This shaft joins a magnet rotor to a pump impeller: 3,000 rpm, 0.22 Nm at a stall, in damp with traces of warm detergent. Distances are from its rear end.

Two greased plastic bushes of 4.0 mm bore sit at 0.4 to 6.1 and 37.4 to 43.1 mm. The rotor's plastic is moulded on between 7.25 and 36.25 mm. A rubber lip, 3.65 mm across when free, runs at about 47 mm, and an O-ring of 4 mm bore and 1 mm cord at 50 mm, in a 5.45 mm groove in the impeller's cap.

A plastic driver with a 3.22 mm bore is pressed on from the front and must stop with its rear face at 51.2 mm; it ends at 62.8 mm. Beyond it the impeller turns freely in a 3.16 mm bore, whose floor is at 67.7 mm. The lip seal and the O-ring, by then in its groove, also go on from the front and mustn't be cut. We need 500,000 a year.

The bushes need a hard, smooth journal that doesn't rust, so the shaft is 420 stainless, hardened and centreless ground to 3.95 mm. It is cut from wire and its nose is extruded, which brings it to 67.5 mm and wastes little steel.

The nose steps down to 3.1 mm for the driver's knurl. The teeth stand 0.1 mm proud, 3.3 mm across, so they pass under the 3.65 mm lip. In the driver's 3.22 mm bore they would bite only 0.04 mm a side, so its designer is asked to bring the bore down to 3.02 mm, where they bite 0.14 mm. Grinding misses them too. A cone at 25° to the axis leads the lip up to the journal and stops the driver.

The O-ring sets the size of the step. Its 5.45 mm groove squeezes it smaller, which thickens the cord to 1.07 mm and closes the bore to 5.45 − 2 × 1.07 = 3.31 mm. A 3.3 mm step, with teeth 3.5 mm across, would scrape it on its way to the journal. Even the 3.3 mm teeth have only 0.01 mm to spare there, which a thicker cord takes up, so the cap's designer is asked to open the groove to 5.65 mm. The O-ring's bore is then 5.65 − 2 × 1.04 = 3.57 mm, and still 3.35 mm if the cord comes 0.08 mm thick. On the journal the cord has (5.65 − 3.95)/2 = 0.85 mm, a squeeze of 15%, which still seals.

The stall torque gives 16T/πd³ = 38 MPa in the 3.1 mm step, which is low for this steel. The tip is 3 mm across for the impeller and ends 0.2 mm short of its floor. Both ends are chamfered.

The part in CadQuery (millimetres):

```python
"""Shaft. z runs along it toward the impeller; z = 0 lies 42.5 from its rear end.

Neither knurl is drawn. The one under the rotor moulding is ground flush; the driver's is left standing, its teeth 0.1 proud, and cuts into the driver.
"""

import math
import cadquery as cq

SHAFT_D = 3.95
SHAFT_FRONT = 25
SHAFT_BACK = -42.5
SHOULDER_Z, LEAD_IN, KNURL_D, TIP_D = 8.9, 25, 3.1, 3  # the knurl's teeth pass under the seal's lip, and under the O-ring once its groove is opened from 5.45 to 5.65; a cone leads both onto the journal
NECK_TOP = 20.5
DOG_PLAY = 0.2


def cone_z(d):
    """Where the shaft's lead-in has that diameter."""
    return SHOULDER_Z + (SHAFT_D - d) / 2 / math.tan(math.radians(LEAD_IN))


def shaft_profile(journal=SHAFT_D):
    r, knurl, tip, end = journal / 2, KNURL_D / 2, TIP_D / 2, NECK_TOP - DOG_PLAY
    return [(0, SHAFT_BACK), (r - 0.4, SHAFT_BACK), (r, SHAFT_BACK + 0.4), (r, cone_z(journal)), (knurl, cone_z(KNURL_D)), (knurl, end - 0.3), (tip, end),
            (tip, SHAFT_FRONT - 0.4), (tip - 0.4, SHAFT_FRONT), (0, SHAFT_FRONT)]


shaft = cq.Workplane("XZ").polyline(shaft_profile()).close().revolve(360, (0, 0, 0), (0, 1, 0))

result = shaft
```
